When a hand plane's clamp is closed, a cam would rub on the blade and shift its setting. A thin spring between the two has to prevent that, and lift clear when the clamp opens. Datum: the rivet that holds the spring under the clamp plate; heights from the top of the blade.

- Rivet: 2 mm. The plate's seat is 4.2 mm up, in a groove 7 mm wide that starts 5.5 mm behind the rivet.
- Cam: axis at 21.5 mm. Shut, it presses with 130 N between 20 and 24 mm, with the spring flat on the blade.
- Open, the spring must rise at least 0.5 mm there.
- The blade slides 1.5 mm each way beneath it.
- It is flexed at every honing, for decades, in damp workshops.
- 500 a year.

The spring is a joggled strip of hard phosphor bronze, which doesn't rust and slides well on steel. It is 0.5 mm thick and 6.6 mm wide, so the 7 mm groove keeps it in line with a single rivet.

It lies flat on its seat, slopes down at 20 degrees and runs flat again from 15 to 30 mm, which covers the cam's whole contact. That is its shape with the clamp shut. The bend at the seat is formed to only 15 degrees, so when the cam lets go it rises by about 1.5 mm.

Flexed as a cantilever from the rivet, it sees 3 x 110,000 x 0.5 x 1.5 / (2 x 21.5²) = 270 MPa, and about 390 MPa beside the 2.1 mm hole. Hard strip yields at about 550 MPa.

The blank is laser cut and bent round 4 mm radii, gentle enough for hard strip, and the hole stays clear of the bends.

CAD program (CadQuery, mm):

```python
"""Leaf spring, as it lies with the clamp shut. The rivet is at x = 50 and the top of the blade at z = 4.8."""

from math import radians, tan
import cadquery as cq

IRON_T = 2.8
BREAKER_T = 2
STACK = IRON_T + BREAKER_T
SPRING_T, SPRING_W, SPRING_ENDS, SPRING_KNEE, SPRING_ANGLE, SPRING_R = 0.5, 6.6, (46.5, 80), 65, 20, 4
SPRING_SEAT = 9
RIVET_S = 50
RIVET_HOLE = 2.1
SPRING_ROOT = SPRING_KNEE - (SPRING_SEAT - SPRING_T - STACK) / tan(radians(SPRING_ANGLE))

# shift of the bend corners on the two skins from those on the centreline
miter = SPRING_T / 2 * tan(radians(SPRING_ANGLE / 2))
root_top = (SPRING_ROOT + miter, SPRING_SEAT)
knee_top = (SPRING_KNEE + miter, STACK + SPRING_T)
knee_bottom = (SPRING_KNEE - miter, STACK)
root_bottom = (SPRING_ROOT - miter, SPRING_SEAT - SPRING_T)


def bend(point):
    """Selects the bend edge through a point of the profile."""
    return cq.selectors.NearestToPointSelector((point[0], 0, point[1]))


spring = (
    cq.Workplane("XZ")
    .polyline([
        (SPRING_ENDS[0], SPRING_SEAT),
        root_top,
        knee_top,
        (SPRING_ENDS[1], STACK + SPRING_T),
        (SPRING_ENDS[1], STACK),
        knee_bottom,
        root_bottom,
        (SPRING_ENDS[0], SPRING_SEAT - SPRING_T),
    ])
    .close()
    .extrude(SPRING_W / 2, both=True)
    .edges(bend(root_top) + bend(knee_bottom))
    .fillet(SPRING_R + SPRING_T)
    .edges(bend(root_bottom) + bend(knee_top))
    .fillet(SPRING_R)
    .faces(">Z")
    .workplane(origin=(RIVET_S, 0, SPRING_SEAT))
    .hole(RIVET_HOLE)
)

result = spring
```
